- Cools a 510 W universal motor by drawing air down through it and throwing it out at the back of the casing.
- It sits on the motor's vertical shaft and turns at up to 18,000 rpm.
- Datum is a shaft shoulder, 12 mm across, that faces down. Below it the shaft has a knurled seat of 10 mm.
- Air arrives, warmed by the motor, through a 42 mm round opening 2 mm above the datum. It leaves through slots in the casing's wall, from 1 to 16 mm below the datum.
- Room: the casing is 72 mm across inside, and screw heads stand 21.5 mm below the datum.
- 1,000 a year are needed.

Air comes in near the axis and has to leave sideways, which calls for a radial fan. A 64 mm disc closes the underside and eleven straight blades, 12 mm high, stand on it. This leaves 4 mm to the casing all round.

At 18,000 rpm the rim runs at π × 0.064 × 300 = 60 m/s. Each blade weighs about 0.6 g and pulls outward with roughly 0.0006 × 0.0195 × 1,885² = 42 N. The blades therefore run right in to the 15 mm hub. Their joint with it is about 1.6 × 12 = 19 mm², so the pull makes little more than 2 MPa there even without help from the disc. Small fillets soften the blades' feet.

Glass-filled nylon stays stiff in the warm air and is light. Straight blades with 1° of draft leave a simple two-part mould. The fan is fed on its axis, which avoids a weld line, and the bore is then drilled to 9.9 mm for a press fit on the knurl.

The part in CadQuery (millimetres):

```python
"""Fan. The blades run in to the hub, which takes their pull.

z = 0 is the disc's underside; the hub's top, at z = 14, meets the shaft's shoulder.
"""

import cadquery as cq

FAN_D = 64
FAN_H = 14
FAN_T = 2
FAN_HUB_D = 15
FAN_BORE = 9.9
FAN_BLADES = 11


def level(piece, z):
    """The flat face at that height."""
    return piece.faces("|Z").filter(lambda face: abs(face.Center().z - z) < 1e-4)


fan = cq.Workplane("XY").circle(FAN_D / 2).extrude(FAN_T, taper=1)

blades = (
    cq.Workplane("XY")
    .workplane(offset=FAN_T)
    .polarArray(FAN_HUB_D / 2 - 1, 0, 360, FAN_BLADES)
    .rect((FAN_D - FAN_HUB_D) / 2 + 0.4, 1.8, centered=(False, True))
    .extrude(FAN_H - FAN_T, taper=1)
)
fan = fan.union(blades)
fan = level(fan, FAN_T).edges("%LINE").fillet(0.4)

hub = (
    cq.Workplane("XY")
    .workplane(offset=FAN_T)
    .circle(FAN_HUB_D / 2)
    .extrude(FAN_H - FAN_T, taper=1)
)
bore = cq.Workplane("XY").circle(FAN_BORE / 2).extrude(FAN_H)

result = fan.union(hub).cut(bore)
```
